Turning at about 2,050 rpm on a fixed, greased pin of 1.998 mm, this pinion passes 0.097 N·m at stall from the first wheel of a servo to the second. Heights count from a fixed bronze flange round the pin: the first wheel, 0.8 mm thick with a toothed hole of 3.4 to 4.0 mm, sits from 0.2 to 1.0 mm; the driven wheel (63 teeth, module 0.3, shift −0.4, ratio 5.25:1) lies 11.25 mm away from 1.3 to 2.3 mm; and a turning bronze sleeve, 3.5 mm across, closes the space at 2.6 mm. The shop cannot finish a hardened bore this small. It makes 5,000 a year.

The bore decides the order of work. It cannot be corrected after hardening, so it is reamed to 2.03 mm first, wide enough to accept some distortion. The looser fit is acceptable because the load is light: 0.097 / 0.0018 = 54 N at the teeth. Its play is also divided by the later stages before it reaches the output.

Twelve teeth follow from the ratio. With a shift of +0.4 the root circle is 3.09 mm across, which leaves 0.53 mm of steel round the bore. They are hobbed in 16MnCr5 and case-hardened.

At the lower end the teeth are turned down to 4.02 mm and pressed into the wheel's toothed hole, where their flanks carry the torque.

Collars of 3 mm, ground after hardening, rise 0.15 mm at both ends and run on the bronze. The part is 2.5 mm long, so 0.1 mm is free in the 2.6 mm space.

The part in build123d (millimetres):

```python
"""First pinion."""

import math
from collections import namedtuple
from functools import cache
from build123d import *

Gear = namedtuple("Gear", "module teeth shift thinned", defaults=[0])
PRESSURE_ANGLE = 20
WHEEL_1 = Gear(0.3, 68, -0.4, 0.04)
PINION_1 = Gear(0.3, 12, 0.4)
FIRST_BORE = 2.03  # lightly loaded, and too small to hone: reamed wide before hardening
PRESS = 0.02
COLLAR_D = 3
COLLAR = 0.15
BREAK = 0.1  # chamfer on teeth and small bores
Compound_gear = namedtuple("Compound_gear", "wheel pinion wheel_face pinion_face spigot pilot seat level")
FIRST = Compound_gear(WHEEL_1, PINION_1, 0.8, 1.4, 4, 3.4, 0.8, 1.5)


def cut(plan, start, end):
    """The room that a plan takes between two levels."""
    with BuildPart() as room:
        extrude(Pos(0, 0, min(start, end)) * plan, abs(end - start), dir=(0, 0, 1))
    return room.part


def hole(d, start, end, thread=0, size=0, mouth=0):
    """A hole from one level to another, with a thread of that size and length, and a chamfer at its mouth."""
    way, first = math.copysign(1, end - start), (size or d) / 2
    points = [(0, 0), (first + mouth, 0)] + [(first, mouth)] * bool(mouth) + [(first, thread), (d / 2, thread)] * bool(thread)
    points += [(d / 2, abs(end - start)), (0, abs(end - start))]
    with BuildPart() as room:
        revolve(section([(r, start + way * z) for r, z in points]), Axis.Z)
    return room.part


def section(points):
    """Half of a turned piece's section, from (radius, z) points."""
    with BuildSketch(Plane.XZ) as half:
        with BuildLine():
            Polyline(*points, close=True)
        make_face()
    return half.sketch


def tip_r(gear):
    return gear.module * (gear.teeth / 2 + 1 + gear.shift)


def root_r(gear):
    return tip_r(gear) - 2.25 * gear.module


def half_tooth(gear, r):
    """Half the angle that an involute tooth takes at radius r."""
    pressure, pitch_r = math.radians(PRESSURE_ANGLE), gear.module * gear.teeth / 2
    roll = math.acos(min(pitch_r * math.cos(pressure) / r, 1))
    thick = gear.module * (math.pi / 2 + 2 * gear.shift * math.tan(pressure)) - gear.thinned
    return thick / 2 / pitch_r + math.tan(pressure) - pressure - math.tan(roll) + roll


def polar(r, angle):
    return (r * math.cos(angle), r * math.sin(angle))


@cache
def teeth(gear):
    """A gear's outline, with one tooth on +X."""
    root, tip, step = root_r(gear), tip_r(gear), 2 * math.pi / gear.teeth
    base = gear.module * gear.teeth / 2 * math.cos(math.radians(PRESSURE_ANGLE))
    foot = base if base > root + 0.02 else root
    rise, fall = ([polar(r, side * half_tooth(gear, r)) for r in (foot, (foot + tip) / 2, tip)] for side in (-1, 1))
    before, after, following = (polar(root, a) for a in (-half_tooth(gear, foot), half_tooth(gear, foot), step - half_tooth(gear, foot)))
    with BuildLine() as tooth:
        ThreePointArc(*rise)
        Line(rise[-1], fall[-1])
        ThreePointArc(*fall)
        Line(after, following)
        if foot > root:
            Line(before, rise[0])
            Line(fall[0], after)
    with BuildSketch() as plan:
        make_face([edge.rotate(Axis.Z, 360 * k / gear.teeth) for k in range(gear.teeth) for edge in tooth.edges()])
    return plan.sketch


def gaps(gear):
    """What the hob takes out."""
    with BuildSketch() as plan:
        Circle(tip_r(gear) + 1)
        add(teeth(gear), mode=Mode.SUBTRACT)
    return plan.sketch


def spigot_end(pair_of, collar):
    """From the thrust collar over the spigot to the far end of the teeth; the shoulder is at z = 0."""
    spigot, tip, end = (pair_of.spigot + PRESS) / 2, tip_r(pair_of.pinion), -pair_of.seat
    return [(collar / 2, end - COLLAR), (collar / 2, end), (spigot - BREAK, end), (spigot, end + BREAK), (spigot, 0), (tip, 0), (tip, pair_of.pinion_face)]


def far_collar(pair_of):
    return [(COLLAR_D / 2, pair_of.pinion_face), (COLLAR_D / 2, pair_of.pinion_face + COLLAR)]


FIRST_BLANK = spigot_end(FIRST, COLLAR_D) + far_collar(FIRST)
pair_of = FIRST
blank = FIRST_BLANK
bore = FIRST_BORE

low, high = blank[0][1], blank[-1][1]
with BuildPart() as part:
    revolve(section([(0, low), *blank, (0, high)]), Axis.Z)
    add(cut(gaps(pair_of.pinion), low, high), mode=Mode.SUBTRACT)
    if bore:
        add(hole(bore, low, 0, mouth=BREAK), mode=Mode.SUBTRACT)
        add(hole(bore, high, 0, mouth=BREAK), mode=Mode.SUBTRACT)

result = part.part
```
